- Needed: 60,000 a year, six to a drone.
- Purpose: cover the sharp inner edge at the end of a cast spigot, where an arm's wiring passes from the hinge into the arm tube.
- Datum: the spigot's end face, z = 0, with +z into the tube.
- Spigot: bore 28.4 mm at the end face, narrowing by 1 degree a side inward. The end face reaches out to about 32 mm across.
- Arm tube: slides over the spigot afterwards; its bore is 33.6 mm.
- Wiring: drawn through after assembly with its power plug on, about 18 mm across the corners. It may come from either side.
- The arm vibrates with the rotor, and moisture can get in. The part must stay in place without being reached again.

Since nobody can reach the edge once the tube is on, the lining must hold itself and must not catch a plug. I choose a round sleeve in moulded EPDM rubber, pressed and glued into the spigot.

The body goes 8 mm deep. It is 28.8 mm across at the mouth against a bore of 28.4 mm, so it grips lightly, and its inner end tapers to 27.2 mm to start easily. That squeeze is only 1.4% and holds with a few newtons, so a plug drawn from the hinge can push the sleeve out unseen. The press fit alone does not meet the need to stay in place, so the sleeve is also glued in, with an adhesive made for EPDM that bonds to metal and stands moisture. Body and bore are first wiped free of grease and mould release, and the adhesive sets before the tube goes on. A lip 2 mm thick and 32.6 mm across lies on the end face and stops it. That leaves 0.5 mm all round inside the tube.

The opening is narrowest at the end face, 20 mm, which passes the 18 mm plug. From there it flares to 24 mm toward the tube and to 25.2 mm toward the hinge. Both ends are funnels, but neither reaches the wall around it: a plug that slides along the wall meets a blunt step, 4.8 mm high from the tube and 1.5 mm from the hinge. The sleeve alone can catch a plug, so the plug is drawn through behind a smooth cone, taped on and 19 mm across at its base. Inside the spigot the rubber is thickest, 4.4 mm, right at the edge.

The model, in FreeCAD, shows the sleeve alone; a comment in it names the adhesive and the cone:

```python
"""Arm bung. Lines the end of the knuckle's spigot. Its funnel leads the loom in, and its bore passes the loom's plugs."""

import FreeCAD as App
import Part
from FreeCAD import Vector

BUNG_LENGTH = 8
BUNG_BORE = 20


def turned(profile):
    """A revolve of corners (radius, height)."""
    points = [Vector(radius, 0, height) for radius, height in profile]
    face = Part.Face(Part.makePolygon(points + points[:1]))
    return face.revolve(Vector(0, 0, 0), Vector(0, 0, 1), 360)


# Pressed and glued into the spigot, with an adhesive made for EPDM, before the arm tube goes on. Plugs are drawn through behind a 19 mm cone.
r = BUNG_BORE / 2
bung = turned([(12.6, -BUNG_LENGTH), (13.6, -BUNG_LENGTH), (14.2, 1.5 - BUNG_LENGTH), (14.4, 0), (16.3, 0), (16.2, 2), (r + 2, 2), (r, 0)])

result = bung
Part.show(result)
```
